Close the lower end of a hollow post on a ceiling carriage, 60 a year. The post is a square steel tube, 80 mm across outside, with 5 mm walls and 10 mm outer corner radii. Hoses and leads run inside it, and nothing needs to pass through the bottom.

A short steel tube, 32 mm in diameter with a 2 mm wall, is welded under the closure on the post's axis. It is 92 mm long and weighs 0.14 kg. That is the only steady load, though a hand may knock it. The joint is in view below the ceiling, gets painted with the post, and is wiped with disinfectant, so leave no ledge or open gap where fluid can sit.

A ledge would catch fluid, so the plate has the post's own outline: 80 mm square with 10 mm corner radii. It lies against the tube's end, not inside it, and the seam can be welded all round and dressed flush.

It is laser-cut from 4 mm S235, the same steel as the post. That is close to the 5 mm wall, so both sides of the seam take heat alike, and it is twice the wall of the small tube welded to its middle. The 0.14 kg load asks nothing of it. There are no holes: the tube is welded to the plain face, and the post stays closed.

CAD program (OpenSCAD, mm):

```openscad
// Post cap.

$fn = 96;

POST = 80;
POST_T = 5;
CAP_T = 4;

module rounded(size, r) {
    offset(r = r)
        square(size - 2 * r, center = true);
}

translate([0, 0, -CAP_T])
    linear_extrude(CAP_T)
        rounded(POST, 2 * POST_T);
```
